- A ring at the lower end of a robot's forearm. It holds the one bearing in which the hand turns, ±90°.
- Datum: the forearm's axis and the plane of four rod ends; down is positive.
- Rods: 5 mm in diameter with M3 threads, 8 mm either side one way and 22.5 mm the other.
- Bearing: 6805 (25 x 37 x 7 mm), lower face at 8 mm. It is fitted from above and must not creep or rattle.
- A retaining clip turns with the shaft just below the bearing and sweeps 32.7 mm.
- A plastic forearm shell slides over, bore 54.4 mm. It is held by two M3 screws from outside, 5 mm down and 90° apart, between the rods.
- The hand begins 22 mm down.
- Load: hand and object, 0.5 kg, about 0.1 m below the bearing: 0.5 N m.
- Indoors. 200 a year.

The load is small; the difficulty is fitting a 37 mm bearing, four rods and the shell's screws into a 54 mm circle. The ring is turned and bored from 6061-T6, then drilled and tapped in a jig.

It is 13 mm high. The upper 8 mm is the bearing seat, bored 0.02 mm under the bearing's size, so the outer ring is pressed in and stays free of play. The lower 5 mm is a shoulder bored to 34.5 mm. That still catches the outer ring, and it lets the 32.7 mm clip turn inside with 0.9 mm to spare.

Four 3.4 mm holes let M3 screws pass from below into the rods. Only 1.4 mm of metal stays outside them, which I accept because the screws pull along the axis.

The two shell screws go into holes drilled 6.5 mm deep from the rim, and threaded for 5.5 mm with a bottoming tap. The drill's point goes 0.7 mm deeper and ends 1.3 mm short of the seat. The drill needs a stop: with the usual extra depth for a tap's run-out it would come through into the seat.

The part in CadQuery (millimetres):

```python
"""Wrist housing. The origin is the elbow's centre, on the forearm's axis, and z points up: the plane of the rod ends lies at z = -206."""

import cadquery as cq

SEAT_PRESS = 0.02
B6805 = (25, 37, 7)
ROD_CIRCLE = 54
WRIST_RODS = [(x, y) for x in (-8, 8) for y in (-22.5, 22.5)]
WRIST_HOUSING = (206, 219)
WRIST_BEARING = 214
WRIST_SCREW_Z = 211
CLEARANCE = {2: 2.4, 2.5: 2.9, 3: 3.4, 4: 4.5, 5: 5.5, 6: 6.6, 8: 9}
SIDES = (-1, 1)

top, bottom = -WRIST_HOUSING[0], -WRIST_HOUSING[1]
housing = (
    cq.Workplane("XY", origin=(0, 0, bottom))
    .circle(ROD_CIRCLE / 2)
    .circle(34.5 / 2)
    .extrude(top - bottom)
    .copyWorkplane(cq.Workplane("XY", origin=(0, 0, top)))
    .circle((B6805[1] - SEAT_PRESS) / 2)
    .cutBlind(-(top + WRIST_BEARING))
    .faces("<Z or >Z")
    .edges()
    .chamfer(0.5)
    .copyWorkplane(cq.Workplane("XY", origin=(0, 0, top)))
    .pushPoints(WRIST_RODS)
    .hole(CLEARANCE[3], top - bottom)
)

forearm_screw = (
    cq.Workplane("YZ", origin=(ROD_CIRCLE / 2 - 6.5, 0, -WRIST_SCREW_Z))
    .circle(3 / 2)
    .extrude(6.5 + 1)
)
for side in SIDES:
    housing = housing.cut(forearm_screw.rotate((0, 0, 0), (0, 0, 1), side * 45))

result = housing
```
